Two identical bushes guide the rods of a cryocooler's drive, so we need 600 a year.

The rods are hardened steel, 11.95 mm across, and stroke 25 mm once a second. They run in helium at 8 bar and 4 to 40 °C. Oil is ruled out, because it would freeze in the cold end. The bushes must last 18 months without a stop, which is 47 million strokes.

Each sits in a 20 mm bore against a ledge with a 14 mm hole. The tighter place has 27.1 mm of length. The bush centres are 112 mm apart, and the drive tips the rods with up to 6 N·m, always in the same plane.

Above the upper bush is a closed room into which the rod's end moves. The gas there has to pass the bush on every stroke.

Running dry for 47 million strokes of 50 mm there and back means some 2,350 km of sliding. I choose bearing-grade PEEK filled with carbon fibre, graphite and PTFE, which needs no oil.

The load is small: 6 N·m / 112 mm = 54 N, or 0.17 MPa over 12 × 27 mm. The 27 mm length uses the room there is.

The outside is turned to 20.06 mm for a press fit in the 20 mm bore, with a 0.5 mm chamfer on the leading end. Pressing closes the bore by about the same 0.06 mm. I therefore bore it to 12.1 mm, which leaves about 0.09 mm of play on the rod.

A broached groove, 3 mm wide, lets the closed room breathe. At mid-stroke the rod displaces 112 mm² × 79 mm/s, which passes the groove's 3.6 mm² at only 2.5 m/s. It is fitted at right angles to the side load, where the rod does not press.

CAD program (OpenSCAD, mm):

```openscad
// Guide bush.

$fn = 96;

edge = 0.5;
rod_d = 12;
bush_d = 20;
bush_l = 27;
bush_grip = 0.06;
vent_w = 3;
vent_h = 1.2;
bush_bore = 12.1;  // closes by about the grip when the bush is pressed in
eps = 0.01;

// Cylinder on z = 0 with a chamfered top rim
module chamfered_rod(d, l, c) {
    rotate_extrude()
        polygon([[0, 0], [d / 2, 0], [d / 2, l - c], [d / 2 - c, l], [0, l]]);
}

difference() {
    chamfered_rod(bush_d + bush_grip, bush_l, edge);

    // Bore
    translate([0, 0, -eps])
        cylinder(d = bush_bore, h = bush_l + 2 * eps);

    // Vent
    translate([0, -vent_w / 2, -eps])
        cube([rod_d / 2 + vent_h, vent_w, bush_l + 2 * eps]);
}
```
